A belt and a coupling drive the main tool of a mixer granulator. They run behind an opening in its front wall. This cover closes the opening and may come off only with a tool. 12 a year.

- Opening: 714 x 624 mm. All positions count from its centre, x to the right and y up, seen from outside.
- M6 threads in the wall: x = 0 and ±297 at y = ±330; y = 0 and ±246 at x = ±380.
- A foam gasket, 1 mm thick when squeezed, lies between cover and wall.
- One person lifts the cover off by two recessed grips. Their bodies are 86.8 x 34.8 mm, and their barbs catch 3 mm behind the flange.
- An M6 earth screw sits at (-297, -246).
- A warning sign of 97 x 52 mm goes on the upper half, with 3 mm rivets on 88 x 43 mm.
- The room is dusty, and the outside is wiped wet.

This is a flat guard that is unscrewed for service, so I cut it from one sheet by laser, with no bends. Brushed 304 stands wet wiping without paint.

The grips decide the thickness: their barbs need a 3 mm wall. At 790 x 700 mm the panel laps the opening by 38 mm all round, which leaves room for gasket and screws. It weighs about 0.79 x 0.70 x 0.003 x 7900 = 13 kg, which one person can lift with two hands.

The grip windows are 87 x 35 mm, at x = ±245 and y = 219. That is well above the panel's centre of mass, so it hangs upright in the hands. The sign's four 3.1 mm holes lie between them, centred at y = 221.

Twelve 7 mm holes give the M6 screws 0.5 mm of play all round, and a thirteenth takes the earth screw. The corners have a radius of 55 mm.

The part in build123d (millimetres):

```python
"""Sign panel."""

from functools import cache
from build123d import *

SKIN = 3
PANEL_W = 790
PANEL_H = 700
PANEL_R = 55
PANEL_EDGE = (15, 20)
PANEL_PITCH = (297, 246)
GRIP_W, GRIP_H, GRIP_RIM, GRIP_AT = 93, 41, 3, (245, 219)
SIGN_UP = 221
SIGN_RIVETS = (88, 43)
DOWN = (Align.CENTER, Align.CENTER, Align.MAX)


def lift(z):
    return Pos(0, 0, z)


def corners(w, h, z=0):
    return [Pos(x * w / 2, y * h / 2, z) for x in (-1, 1) for y in (-1, 1)]


def rounded(w, h, r, at=Pos(), wall=0):
    """A rectangle with round corners; with a wall, a hollow section."""
    with BuildSketch(Plane(at)) as sketch:
        RectangleRounded(w, h, r)
        if wall:
            RectangleRounded(w - 2 * wall, h - 2 * wall, r - wall, mode=Mode.SUBTRACT)
    return sketch.sketch


def drill(places, d, depth):
    """Holes that run into the piece against each place's z."""
    with Locations(*places):
        Cylinder(d / 2, depth, align=DOWN, mode=Mode.SUBTRACT)


PANEL_HOLES = [Pos(k * PANEL_PITCH[0], s * (PANEL_H / 2 - PANEL_EDGE[1])) for s in (-1, 1) for k in (-1, 0, 1)] + [Pos(s * (PANEL_W / 2 - PANEL_EDGE[0]), k * PANEL_PITCH[1]) for s in (-1, 1) for k in (-1, 0, 1)]
GRIPS = [Pos(s * GRIP_AT[0], GRIP_AT[1]) for s in (-1, 1)]


@cache
def make_access_panel():
    with BuildPart() as panel:
        extrude(rounded(PANEL_W, PANEL_H, PANEL_R), SKIN / 2, both=True)
        drill([lift(SKIN / 2) * hole for hole in PANEL_HOLES + [Pos(-PANEL_PITCH[0], -PANEL_PITCH[1])]], 7, SKIN)
        with Locations(*GRIPS):
            Box(GRIP_W - 2 * GRIP_RIM, GRIP_H - 2 * GRIP_RIM, SKIN, mode=Mode.SUBTRACT)
    return panel.part


with BuildPart() as panel:
    add(make_access_panel())
    drill([Pos(0, SIGN_UP) * hole for hole in corners(*SIGN_RIVETS, SKIN / 2)], 3.1, SKIN)

result = panel.part
```
